- Holds a ball bearing beside the drive sprocket of a small tracked machine, so that the sprocket doesn't hang on its gearbox.
- Datum: the gearbox's mounting face, with distances outward along the shaft.
- Gearbox: spigot 70 h8, 2.5 high; four M8 threads on an 85 circle; case 120 across.
- Chassis plate: its inner face lies at 10 and its outer at 18, with a 57 hole. The M8 bolts come through it from outside.
- Bearing: 25 × 47 × 12, with its own seals on both sides, outer face at 100. Its outer ring must be free to slide lengthwise.
- A loose 32 sleeve lies on the shaft's line between gearbox and bearing. It must stay roughly in line until the shaft is pushed in.
- Load: 3.0 kN across the bearing, from a fixed direction.
- Mud, water and washing.
- 600 a year.

A flange and a long barrel are the natural shape: the flange fills the 10 mm between gearbox and plate, and the barrel reaches out to 100. From solid bar that would turn 2.6 kg into 0.44, so at 600 a year I sand-cast it in A356 and turn the faces that matter.

The 110 flange has a recess 70 across and 3 deep, which centres it on the spigot. The welded plate therefore has no say in the alignment, and the 56 barrel runs free through its 57 hole.

The barrel is 43 inside. The bearing's load bends it by 3,000 × 84 = 252 N m at the flange; with a section modulus of 11,250 mm³ that is 22 MPa. The flange's web sees more, an estimated 60 still to be tested, against the alloy's yield of about 165 in the T6 temper.

The bearing's seat is bored 47 H7, which leaves the outer ring free under a load from a fixed direction. It is 13 deep, 1 mm more than the bearing, so the ring has room to slide. A web near the flange, bored 33, holds the loose sleeve in line for assembly, and a 4 mm fillet joins it to the barrel.

CAD program (FreeCAD, mm):

```python
"""Output housing."""

import FreeCAD as App
import Part
from FreeCAD import Vector
import math

PLATE = 4
TRACK_Y = 408
SPROCKET_HUB_L = 30
OUTPUT_SPACER_D = 32
GEARBOX_BOLT_R = 42.5
GEARBOX_SPIGOT_D = 70
OUTPUT_BEARING_D = 47
OUTPUT_BEARING_W = 12
OUTPUT_HOUSING_D, OUTPUT_HOUSING_CORE, OUTPUT_FLANGE_D, OUTPUT_FLANGE, OUTPUT_RECESS = 56, 43, 110, 10, 3
OUTPUT_WEB, OUTPUT_WEB_FILLET = 14, 4
SIDE_Y = 311
SIDE_IN = SIDE_Y - PLATE
GEARBOX_FACE = SIDE_IN - PLATE - OUTPUT_FLANGE
OUTPUT_BEARING_Y = TRACK_Y - SPROCKET_HUB_L / 2 - OUTPUT_BEARING_W
OUTPUT_HOUSING_L = OUTPUT_BEARING_Y + OUTPUT_BEARING_W - GEARBOX_FACE
OUTPUT_WEB_BORE = OUTPUT_SPACER_D + 1
CHAMFER = 0.5


def half_section(points):
    """(diameter, z) corners of a round piece, ready to revolve about z."""
    return [Vector(d / 2, 0, z) for d, z in points]


def output_housing_corners():
    """The turned profiles, each from its mouth: the outside, the bearing's seat, and the recess for the gearbox's spigot."""
    end, seat, c = OUTPUT_HOUSING_L, OUTPUT_HOUSING_L - OUTPUT_BEARING_W - 1, CHAMFER
    return ([(OUTPUT_HOUSING_D - 2, end), (OUTPUT_HOUSING_D, end - 1), (OUTPUT_HOUSING_D, OUTPUT_FLANGE), (OUTPUT_FLANGE_D - 2 * c, OUTPUT_FLANGE), (OUTPUT_FLANGE_D, OUTPUT_FLANGE - c),
             (OUTPUT_FLANGE_D, c), (OUTPUT_FLANGE_D - 2 * c, 0)],
            [(OUTPUT_BEARING_D + 2 * c, end), (OUTPUT_BEARING_D, end - c), (OUTPUT_BEARING_D, seat), (OUTPUT_HOUSING_CORE, seat)],
            [(GEARBOX_SPIGOT_D + 2 * c, 0), (GEARBOX_SPIGOT_D, c), (GEARBOX_SPIGOT_D, OUTPUT_RECESS), (OUTPUT_WEB_BORE, OUTPUT_RECESS), (OUTPUT_WEB_BORE, OUTPUT_WEB)])


outside, seat, recess = output_housing_corners()

# The web's fillet closes the profile
r = OUTPUT_WEB_FILLET
points = half_section([(OUTPUT_HOUSING_CORE, OUTPUT_WEB + r), *seat[::-1], *outside, *recess, (OUTPUT_HOUSING_CORE - 2 * r, OUTPUT_WEB)])
middle = Vector(OUTPUT_HOUSING_CORE / 2 - r + r * math.sqrt(0.5), 0, OUTPUT_WEB + r - r * math.sqrt(0.5))
fillet = Part.Arc(points[-1], middle, points[0]).toShape()
profile = Part.Wire([*Part.makePolygon(points).Edges, fillet])
housing = Part.Face(profile).revolve(Vector(0, 0, 0), Vector(0, 0, 1), 360)

holes = []
for i in range(4):
    angle = i * math.pi / 2
    position = Vector(GEARBOX_BOLT_R * math.cos(angle), GEARBOX_BOLT_R * math.sin(angle), -1)
    holes.append(Part.makeCylinder(4.5, OUTPUT_FLANGE + 2, position))
housing = housing.cut(holes)

result = housing
Part.show(result)
```
